Under each rear motor pod of a spraying drone hangs a lance with a spinning atomizer. It is the first thing to hit crop, crates and boots. This part joins it to the pod. Heights run down from the pod's flat underside.

- Pod: four 2.9 mm tapping screws come down through its floor on a 33 mm circle, at 45° to the arm, and reach 7.5 mm.
- Lance: a round hollow neck, 23 mm across, starts 61 mm down. Two 2.9 mm tapping screws enter it from opposite sides, square to the arm, 70 mm down.
- A 10 mm hose and a 5 mm cable pass through the middle.
- Lance with atomizer: 0.4 kg, so about 12 N in a 3 g bump. Motor torque 0.28 N m.
- A sideways knock must not break lance or pod.
- Pesticide, sun and frost.
- 30,000 a year.

A stiff stem would pass every knock on to the pod's thin floor. I make it the flexible member instead, moulded in TPU, which bends and comes back.

It is a tapering tube 80 mm long, 41 mm across at the pod and about 30 mm at the lance, with walls near 3 mm. The wide top gives the screws a base against swinging, and the hollow passes hose and cable. The lower end closes to about 23.2 mm and fits the lance's neck with 0.1 mm to spare all round at its mouth.

Screws hold poorly in a soft 3 mm wall. Four columns therefore run down inside the tube, with 2.3 mm pilot holes 11 mm deep, longer than the screws' 7.5 mm. They also stiffen the tube.

The two cross holes for the lance's screws are drilled in a jig after moulding; cores there would need slides.

The model, in FreeCAD:

```python
"""Lance stem. The origin is on the arm's axis, 58 mm above the pod's underside; z points up and x along the arm."""

import math
import FreeCAD as App
import Part
from FreeCAD import Vector

POD_FLOOR = -58
STEM_END = -138
STEM_BOLT = -128
STEM_SCREW_RADIUS = 16.5


def circle_of(radius, count, start=0):
    angles = [math.radians(start + 360 * k / count) for k in range(count)]
    return [(radius * math.cos(a), radius * math.sin(a)) for a in angles]


def turned(profile):
    """Revolves a half section of (radius, height) points about the z axis."""
    points = [Vector(r, 0, z) for r, z in profile]
    face = Part.Face(Part.makePolygon(points + points[:1]))
    return face.revolve(Vector(0, 0, 0), Vector(0, 0, 1), 360)


def circle_wire(radius, centre):
    return Part.Wire(Part.makeCircle(radius, centre))


def make_lance_stem(machined=True):
    body = turned([(0, POD_FLOOR), (20.5, POD_FLOOR), (18, -100), (15.5, -106), (14.8, STEM_END), (0, STEM_END)])
    cavity = turned([(0, POD_FLOOR), (17.5, POD_FLOOR), (15, -98), (12.2, -105), (11.6, STEM_END), (0, STEM_END)])
    # The cavity's seam lies behind a screw boss
    cavity = cavity.rotated(Vector(0, 0, 0), Vector(0, 0, 1), 45)

    # The screw bosses are left standing in the cavity
    screws = circle_of(STEM_SCREW_RADIUS, 4, 45)
    for x, y in screws:
        boss = Part.makeLoft([
            circle_wire(3.3, Vector(x, y, POD_FLOOR)),
            circle_wire(3.8, Vector(0.98 * x, 0.98 * y, -104)),
        ], True)
        cavity = cavity.cut(boss)
    stem = body.cut(cavity)

    for x, y in screws:
        stem = stem.cut(Part.makeCylinder(2.3 / 2, 11, Vector(x, y, POD_FLOOR - 11)))
    if machined:
        stem = stem.cut(Part.makeCylinder(3.2 / 2, 33, Vector(0, -16, STEM_BOLT), Vector(0, 1, 0)))
    return stem


result = make_lance_stem()
Part.show(result)
```
